Each side fin of a toy fish is screwed to this part, which turns about a vertical axis inside the clear body and swings the fin through 27°. Heights are from the fin's screw, distances from the axis. Below is a 3.8 mm hole, 7 deep, its face at −3.6; above, a plate from 12.7 to 14.2 with a 3.1 mm hole. A slide at 10.6 to 12.4 pushes with up to 10 N at mid stroke through a 3 mm slot, 11 mm from the axis on the side away from the fin. The fin's socket is 5.7 wide, 4.9 high and 4.4 deep, bottoming 13.3 mm out, and its 2.3 mm tapping screw enters by 5.3 mm. The fin side passes a body window 17 wide and 9.4 high, which shouldn't gape. Leads cross under the slide's side, up to −0.1. Yearly need: 400,000.

The slide's 10 N at 11 mm makes 110 mN m, a load that moulded ABS carries. One piece joins pivot, lever and fin seat, and it is symmetrical, so it serves both sides.

The pivot is a column about 5 mm thick, with a 3.4 mm journal below and a 2.8 mm one above. Play is 0.4 and 0.3 mm, and the shoulders stop 0.2 mm short of each face.

The lever's arm lies at 3.5 mm and leaves 3.6 mm over the leads. From its end a post rises to a 2.8 mm pin in the slide. A web 2.4 mm thick ties post to column, since the pin stands well above the arm.

Toward the fin, a half-round wall of 7.2 mm radius fills much of the window as the part swings. The stub beyond it is 5.4 by 4.6 mm; being rectangular, it takes the fin's twist off the screw. Its pilot hole is 6 mm deep, cored by the mould's one slide.

The part in build123d (millimetres):

```python
"""Fin bracket."""

from functools import cache
from build123d import *

WALL = 1.5
PILOT_D = 1.8
JOURNAL_D = 3.4  # of the lower journal
FIN_Z = 35
FIN_REACH, FIN_LEVER, FIN_STUB = 13.3, 11, (5.4, 4.6)
LINK_Z, LINK_T, CARRIER_Z = 45.6, 1.8, 47.7
BRACKET_FLOOR = -3.4
BRACKET_ARM_Z = 3.5
LINK_PIN_D = 2.8
SUB, CUT_TO = Mode.SUBTRACT, Mode.INTERSECT
UP = (0, 0, 1)
DOWN = (0, 0, -1)
LEFT = (0, -1, 0)


def lathe(profile, at=(0, 0, 0), way=UP):
    """A round solid from points (radius, height)."""
    face = Face(Wire.make_polygon([(r, 0, h) for r, h in profile]))
    return Solid.revolve(face, 360, Axis.Z).moved(Plane(at, z_dir=way).location)


def pilot(at, depth, way=DOWN, d=PILOT_D):
    """A cored hole with a lead-in at its mouth."""
    return lathe([(0, -0.2), (d / 2 + 0.4, -0.2), (d / 2, 0.3), (d / 2 - 0.011 * depth * (depth > 5), depth), (0, depth)], at, way)


def outline(corners):
    """A face from corners (u, v) or (u, v, radius)."""
    turn = sum(a[0] * b[1] - a[1] * b[0] for a, b in zip(corners, corners[1:] + corners[:1]))
    face = Face(Wire.make_polygon([c[:2] for c in corners[::1 if turn > 0 else -1]]))
    for c in corners:
        if len(c) > 2 and c[2]:
            face = face.fillet_2d(c[2], [face.vertices().sort_by_distance(c[:2])[0]])
    return face


def prism(face, start, end, plane=Plane.XY, draft=0.0):
    """The face drawn on the plane and run from start to end along its normal, narrowing by the draft."""
    face = outline(face) if isinstance(face, list) else face
    face, run = face if face.normal_at().Z > 0 else -face, Vector(0, 0, abs(end - start))
    solid = Solid.extrude_taper(face, run, draft) if draft else Solid.extrude(face, run)
    return (solid if end > start else solid.mirror(Plane.XY)).moved(plane.offset(start).location)


def rib(x, y, start, end, plane=Plane.XY, draft=0.6):
    """A drafted block over the rectangle x, y."""
    return prism([(x[0], y[0]), (x[1], y[0]), (x[1], y[1]), (x[0], y[1])], start, end, plane, draft)


def common(a, *others):
    """What the solids share."""
    for b in others:
        a = Compound([s for part in a.solids() if (shared := part.intersect(b)) for s in shared.solids()])
    return a


@cache
def make_fin_bracket():
    """z = 0 is the height of the fin's screw; the stub points along +y."""
    (wide, high), j, k = FIN_STUB, LINK_PIN_D / 2, JOURNAL_D / 2
    floor, top = BRACKET_FLOOR, CARRIER_Z - 0.2 - FIN_Z
    with BuildPart() as bracket:
        add(lathe([(0, floor - 4), (k - 0.3, floor - 4), (k, floor - 3.7), (k, floor), (2.6, floor), (2.42, top), (j, top), (j, top + 2.2),
                   (j - 0.3, top + 2.5), (0, top + 2.5)]))
        with BuildSketch(Plane.XY.offset(floor)):
            Circle(7.2)
            Rectangle(20, 10, align=(Align.CENTER, Align.MIN), mode=CUT_TO)
        extrude(amount=WALL)
        add(common(lathe([(5.9, floor + 1), (7.2, floor + 1), (7.1, 3.2), (6, 3.2)]), rib((-9, 9), (0.05, 9), floor, 4)))
        add(common(prism([(-wide / 2, -high / 2), (wide / 2, -high / 2), (wide / 2 - 0.06, high / 2), (0.06 - wide / 2, high / 2)], -FIN_REACH, -5,
                         Plane.XZ), rib((-5, 5), (5, FIN_REACH + 0.02), -3, 3)))
        add(rib((-1.2, 1.2), (0, 5.5), floor + 1, high / 2))
        with BuildSketch(Plane.XY.offset(BRACKET_ARM_Z)):
            with Locations((0, -FIN_LEVER / 2 - 0.5)):
                SlotCenterToCenter(FIN_LEVER - 1, 4.2, rotation=90)
        extrude(amount=2.2)
        foot, under, pin_top = BRACKET_ARM_Z + 1.7, LINK_Z - 0.4 - FIN_Z, LINK_Z + LINK_T - FIN_Z
        add(lathe([(0, foot), (1.85, foot), (1.75, under), (j, under), (j, pin_top - 0.3), (j - 0.3, pin_top), (0, pin_top)], (0, -FIN_LEVER, 0)))
        add(rib((-1.2, 1.2), (-FIN_LEVER, 0), foot, under))
        add(pilot((0, FIN_REACH, 0), 6, LEFT), mode=SUB)
    return bracket.part


result = make_fin_bracket()
```
